A sliding chuck jaw presses on a wear plate that lies on the iron face beside it. x runs outward from the chuck's axis, y sideways from the jaw's middle, z forward from the iron.

What it meets:
- Iron face between 312.5 and 450 mm radius, with two 6 mm dowels at y −36, x 327 and x 437. They stand 4 mm proud, and their spacing scatters by 0.04 mm.
- Jaw groove: floor at y −14.47, pressing face at z 6.03, jaw side at y −21. The jaw always covers x 327 but not always x 437. Sideways guidance belongs to an iron rib at y −14.5.

What it must do:
- Take 17.5 kN over about 51 mm of length.
- Stay on without any fastener from the front, and lift off once the jaw is out.
- Show marks at x 340 and x 425.

Needed: 90 a year.

The jaw itself can hold this plate down at x 327, but at x 437 it may be away. So the outer hole is a 6 mm press fit on its dowel, and the inner one is a slot, 6.05 mm wide and 7 mm long. The slot keeps the strip in line and gives 0.5 mm either way, far more than the dowels' scatter.

Both are blind from below, at least 4.3 mm deep for dowels that stand 4 mm, so the top stays closed to spatter. A 6 mm thickness leaves skin over them and 0.03 mm of play under the jaw.

The material is 42CrMo4, milled, with the loaded edge induction hardened and ground: that edge sees about 69 MPa on average. It stands at y −15.5, behind the rib. The far edge, at y −55, slopes down toward the iron. Two 0.4 mm lines mark x 340 and 425.

The part in build123d (millimetres):

```python
"""Guide strip."""

from math import sqrt
from build123d import *

REAM_STOCK, REAM_SHORT = 0.2, 0.6
FACE_R = 450
BORE_R = 312.5
STRIP_IN = 15.5
GUIDE_OUT = 55
STRIP_TOP = 6
STRIP_CHAMFER, GUIDE_SLOPE = 0.5, 4.5
DOWELS = [(327, -36), (437, -36)]
DOWEL_D = 6
DOWEL_UP = 4
DOWEL_ROOM = 0.3
DOWEL_SLOT_W, DOWEL_SLOT_L = 6.05, 7  # the guide strip is pressed on the outer dowel; this slot takes the inner one, which the jaw always covers, at any scatter of their distance
MARKS, MARK_DEEP = (340, 425), 0.4  # two index lines across each strip
DOWN = (Align.CENTER, Align.CENTER, Align.MAX)


def facing(z, way=1, at=(0, 0)):
    """A plane across the bore axis that looks to the front (1) or to the back (-1)."""
    return Plane((*at, z), x_dir=(1, 0, 0), z_dir=(0, 0, way))


def holes(points, z, way=1):
    return Locations([facing(z, way, p) for p in points])


def reamed(d, depth):
    """A blind, reamed hole at each current location, with the flat end of its end-milled hole under it; a twist drill's point would break through the strip's top."""
    Cylinder(d / 2, depth, align=DOWN, mode=Mode.SUBTRACT)
    Cylinder((d - REAM_STOCK) / 2, depth + REAM_SHORT, align=DOWN, mode=Mode.SUBTRACT)


def band(r0, r1, y0, y1):
    """The part of a ring that lies along +x between two parallels."""
    with BuildSketch() as sketch:
        Circle(r1)
        Circle(r0, mode=Mode.SUBTRACT)
        with Locations((r1, (y0 + y1) / 2)):
            Rectangle(2 * r1, y1 - y0, mode=Mode.INTERSECT)
    return sketch.sketch


def index_lines(y):
    with BuildPart() as marks:
        with BuildSketch(Plane.XZ.offset(-y)):
            with Locations([(x, STRIP_TOP) for x in MARKS]):
                Rectangle(MARK_DEEP * sqrt(2), MARK_DEEP * sqrt(2), rotation=45)
        extrude(amount=GUIDE_OUT, both=True)
    return marks.part


with BuildPart() as strip:
    extrude(band(BORE_R, FACE_R, -GUIDE_OUT, -STRIP_IN), STRIP_TOP)
    chamfer(strip.edges().group_by(Axis.Z)[-1], STRIP_CHAMFER)
    # The outer edge slopes down toward the face
    with BuildSketch(Plane.YZ):
        Polygon((-GUIDE_OUT, STRIP_TOP - GUIDE_SLOPE), (-GUIDE_OUT + GUIDE_SLOPE, STRIP_TOP), (-GUIDE_OUT, STRIP_TOP), align=None)
    extrude(amount=FACE_R, dir=(1, 0, 0), mode=Mode.SUBTRACT)
    inner, outer = DOWELS
    with holes([outer], 0, -1):
        reamed(DOWEL_D, DOWEL_UP + DOWEL_ROOM)
    with BuildSketch(facing(0, at=inner)):
        SlotOverall(DOWEL_SLOT_L, DOWEL_SLOT_W)
    extrude(amount=DOWEL_UP + DOWEL_ROOM, mode=Mode.SUBTRACT)
    add(index_lines(-STRIP_IN), mode=Mode.SUBTRACT)

result = strip.part
```
